Under the ankle of a child's exoskeleton a fork ends in a flat underside, 28 mm deep from front to back, and this part reaches inward from it to carry the plate on which the foot rests. From the ankle's line, the underside extends at least 30 mm to either side; it has a centring spigot, 15.9 mm across and 2.5 high, at 0, and M4 threads 24 mm to each side. The footplate, 2.5 mm thick, lies level with that underside, begins 47 mm inward, and has two countersunk M3 holes 56 mm inward, 7.5 mm before and behind the line. A stepping child loads it with 100 N, 92 mm inward. The floor is 34 mm below the underside, and the foot tilts 20° either way. The same piece should serve both legs; four a year.

A flat bar bolted under the fork does the job. It is the same before and behind the ankle's line, so one piece serves left and right. I laser-cut it from 5 mm aluminium sheet, 105 × 28 mm, as deep as the fork. That leaves 29 mm to the floor.

The load hangs 68 mm inward of the nearer M4 screw, which gives 6.8 N m there. With the screw hole taken off, the section gives 69 MPa. The bar's outer end levers against the fork, so at the 16.2 mm centring hole there is still about 3.9 N m, on only 11.8 mm of width: 80 MPa. The sheet yields at about twice that.

Two M3 threads take the footplate's screws, so no nuts hang below. At 5 mm the bar gives them ten turns of thread. The model draws these two holes at 2.5 mm, the tapping drill's size: at the thread's full 3 mm the tap would have nothing to cut. Keep them out of the laser's file and drill them, as a laser tends to leave so small a hole rough and tapered in 5 mm sheet. The bar runs on 16 mm past them and supports the plate further in. The corners have a 4 mm radius.

The model, in OpenSCAD:

```openscad
// Foot bar. Bolts under the ankle's fork and reaches inward, along +x, where it is tapped M3 for the plate. Its lower face is z = 0; the fork's underside lies on its top, z = 5.

$fn = 96;

M4_HOLE = 4.5;
STANDARD_UP = 10;
HORN_UP = 7;
JOINT_HALF = 14;  // half the depth of the fork
SEAT_X = -9;
FLANGE_BOLT = 24;
CHEEK = 7;
HORN_X = SEAT_X - STANDARD_UP - HORN_UP;
FORK_X0 = HORN_X - CHEEK;
CLAMP_BORE = 16.2;
FOOT_BAR_T = 5;
FOOT_BAR_IN = 72;
FOOT_BOLT_X = 56;
FOOT_BOLT_Y = 7.5;
FOOT_BOLTS = [for (s = [-1, 1]) [FOOT_BOLT_X, s * FOOT_BOLT_Y]];
CORNER_R = 4;
eps = 0.01;

module foot_bar_blank() {
    linear_extrude(FOOT_BAR_T)
        difference() {
            translate([FORK_X0 + CORNER_R, -JOINT_HALF + CORNER_R])
                offset(r = CORNER_R)
                    square([FOOT_BAR_IN - FORK_X0 - 2 * CORNER_R, 2 * (JOINT_HALF - CORNER_R)]);
            circle(d = CLAMP_BORE);
            for (s = [-1, 1])
                translate([s * FLANGE_BOLT, 0])
                    circle(d = M4_HOLE);
        }
}

difference() {
    foot_bar_blank();
    for (p = FOOT_BOLTS)
        translate([p[0], p[1], -eps])
            cylinder(r = 1.25, h = FOOT_BAR_T + 2 * eps);  // drilled 2.5, then tapped M3
}
```
